Two discs turn a robot reducer's output by rolling inside a ring of pins. Sizes count from the disc's centre, angles from one crank.

- 60 hardened pins, 9.996 mm thick in half-round 10 mm grooves, on a 365 mm circle; 60 turns of the cranks in the disc must turn it back once.
- Three cranks at radius 123 mm, 120 degrees apart, throw 2.3 mm. Their rollers run directly in the disc, on 56 mm.
- The discs lie face to face on opposite throws, with 34 mm between the bearing rings that guide them.
- Nine carrier posts span radii 101 to 149 mm, stay 36.5 mm from each crank axis, and leave gaps of at least 21 mm at 45.5 and 74.5 degrees, repeated every 120. Their corners are rounded by 23 mm toward a crank and by 8 mm elsewhere.
- A 138 mm bore must stay clear.
- 3,920 N m and about 20 kN per crank in starts; 1,500 orbits a minute.
- Free play at most 0.4 minutes of arc.
- 10,000 a year.

Rollers and pins both run on this part, so it needs a hard skin over a tough core: 16MnCr5, forged with its windows, milled, carburised and ground.

It has 59 lobes. They are generated from a slightly smaller pin circle and pin, which leaves 0.003 mm where the torque passes; the pins' play in their grooves adds 0.004 mm. Play is then 2 x 0.007 / 136 rad, or 0.35 minutes. The tips are cut back by 0.4 mm, as they carry little torque.

The lobes stand a quarter pitch off a crank bore. Turned over, the same disc runs half a lobe later and suits the opposite throw, so one die and one program serve both.

The windows clear the posts by at least 2.8 mm, 0.5 mm more than the orbit. Spokes 15 mm wide pass between the posts and tie the rim to the hub. A width of 16.85 mm lets the pair float by 0.3 mm. The 152 mm bore stays outside the clear bore all round the orbit.

The part in build123d (millimetres):

```python
"""Cycloid disc."""

import math
from build123d import *

MODULE = 2
GEAR_TEETH = 45
CENTRE_TEETH = 78  # the host's centre gear, which is not sold with the reducer
CRANKS = 3
CRANK_R = MODULE * (GEAR_TEETH + CENTRE_TEETH) / 2  # from the main axis to each crank
PINS = 60
LOBES = PINS - 1
PIN_R = 182.5  # radius of the pin circle
PIN_D = 10
CIRCLE_CORRECTION, PIN_CORRECTION = 0.035, 0.02  # the lobes are generated from a pin circle and a pin so much less in radius: running clearance, least where the torque passes
ECCENTRICITY = 2.3
TIP_RELIEF = 0.4  # the tips carry little torque and are cut back
LOBE_TIP_R = PIN_R + ECCENTRICITY - PIN_D / 2 - TIP_RELIEF
LOBE_PHASE = -90 / LOBES  # a quarter pitch off a crank bore: turned over, the same disc runs half a lobe later
DISC_ROOM = 17
DISC_WIDTH = DISC_ROOM - 0.15  # the pair floats by 0.3 between the main bearings' inner rings
DISC_BORE, DISC_EDGE = 152, 1.5
DISC_HOLE_D, DISC_HOLE_R, DISC_HOLE_ANGLE = 6.6, 161, 10  # grease holes, by which the disc is also clamped for its lobes
TIMING_HOLE = 20  # angle of a seventh hole, which tells a disc's first crank bore and which face is up
POST_IN_R, POST_OUT_R, POST_CRANK_R, POST_CORNER = 101, 149, 36.5, 8  # milled all round
POST_END = 23  # the posts beside a crank are round toward it, so that the discs' wall at each roller set thickens to both sides
WINDOW_GAP = ECCENTRICITY + 0.5  # between a post and the discs' windows
SPOKE_WIDTH = 15  # the discs' spokes pass between the posts and tie the lobed rim to the hub
POST_ANGLE = 180 / CRANKS  # a group of three posts stands midway between two cranks
BOLT_R = 125  # one of the host's bolts runs through each post
BOLT_STEP = 29
NEEDLE_OD = 56
HOLE_EDGE = 0.5


def polar(radius, angle):
    return radius * math.cos(math.radians(angle)), radius * math.sin(math.radians(angle))


CRANK_ANGLES = [360 * k / CRANKS for k in range(CRANKS)]
CRANK_SPOTS = [polar(CRANK_R, a) for a in CRANK_ANGLES]
DISC_HOLE_SPOTS = [polar(DISC_HOLE_R, a + k * DISC_HOLE_ANGLE) for a in CRANK_ANGLES for k in (-1, 1)]
TIMING_SPOT = polar(DISC_HOLE_R, TIMING_HOLE)


def turned(*points):
    """A body of revolution about Z through (radius, z) points."""
    with BuildPart() as body:
        with BuildSketch(Plane.XZ):
            Polygon(*points, align=None)
        revolve(axis=Axis.Z)
    return body.part


def bored(z0, z1, d, edge0, edge1):
    """The room of a through hole from z0 up to z1, with a chamfer at each mouth that has an edge."""
    low = [(d / 2 + edge0, z0), (d / 2, z0 + edge0)] if edge0 else [(d / 2, z0)]
    high = [(d / 2, z1 - edge1), (d / 2 + edge1, z1)] if edge1 else [(d / 2, z1)]
    return turned((0, z0), *low, *high, (0, z1))


def kidney(inner, outer, crank_gap, corner):
    """The outline between two cranks, symmetric about +X, that posts and windows share."""
    with BuildSketch() as outline:
        Circle(outer)
        Circle(inner, mode=Mode.SUBTRACT)
        Polygon((0, 0), polar(3 * outer, -POST_ANGLE), polar(3 * outer, POST_ANGLE), align=None, mode=Mode.INTERSECT)
        with Locations(polar(CRANK_R, -POST_ANGLE), polar(CRANK_R, POST_ANGLE)):
            Circle(crank_gap, mode=Mode.SUBTRACT)
        fillet(outline.vertices(), corner)
    return outline.sketch


def lobe_point(lobe, stock=0):
    """A point of the disc's flank: the trochoid of the pin centres, offset by the pin, both corrected. Whole numbers are roots."""
    t, circle_r, pin_r = 2 * math.pi * lobe / LOBES, PIN_R - CIRCLE_CORRECTION, PIN_D / 2 - PIN_CORRECTION
    path = circle_r * complex(math.cos(t), math.sin(t)) - ECCENTRICITY * complex(math.cos(PINS * t), math.sin(PINS * t))
    normal = circle_r * complex(math.cos(t), math.sin(t)) - PINS * ECCENTRICITY * complex(math.cos(PINS * t), math.sin(PINS * t))
    point = (path - (pin_r - stock) * normal / abs(normal)) * complex(*polar(1, LOBE_PHASE))
    return point.real, point.imag


def parted(gap, more):
    """The three outlines between two cranks, about +X, that posts and windows share: grown by more, with a gap between each two bolts."""
    with BuildSketch() as outline:
        add(kidney(POST_IN_R - more, POST_OUT_R + more, POST_CRANK_R - more, POST_END + more))
        with PolarLocations(0, 2, -BOLT_STEP / 2, 2 * BOLT_STEP):
            add(gap, mode=Mode.SUBTRACT)
        fillet([v for v in outline.vertices() if 1 < math.degrees(math.atan2(abs(v.Y), v.X)) < BOLT_STEP], POST_CORNER + more)
    return outline.sketch


def disc_windows(stock=0):
    """The windows through which a group of posts passes, about +X, with a spoke between each two."""
    with BuildSketch() as spoke:
        Rectangle(2 * BOLT_R, SPOKE_WIDTH + 2 * stock, align=(Align.MIN, Align.CENTER))
    return parted(spoke.sketch, WINDOW_GAP - stock)


LOBE_STEPS = [(1 - math.cos(math.pi * k / 24)) / 2 for k in range(25)]  # from root to root; closest where the flank bends most

half = DISC_WIDTH / 2
with BuildPart() as disc:
    with BuildSketch():
        with BuildLine():
            for k in range(LOBES):
                Spline(*[lobe_point(k + s) for s in LOBE_STEPS])
        make_face()
        Circle(LOBE_TIP_R, mode=Mode.INTERSECT)
        with PolarLocations(0, CRANKS, POST_ANGLE):
            add(disc_windows(), mode=Mode.SUBTRACT)
        with Locations(*DISC_HOLE_SPOTS, TIMING_SPOT):
            Circle(DISC_HOLE_D / 2, mode=Mode.SUBTRACT)
    extrude(amount=half, both=True)
    add(bored(-half, half, DISC_BORE, DISC_EDGE, DISC_EDGE), mode=Mode.SUBTRACT)
    with Locations(*CRANK_SPOTS):
        add(bored(-half, half, NEEDLE_OD, HOLE_EDGE, HOLE_EDGE), mode=Mode.SUBTRACT)

result = disc.part
```
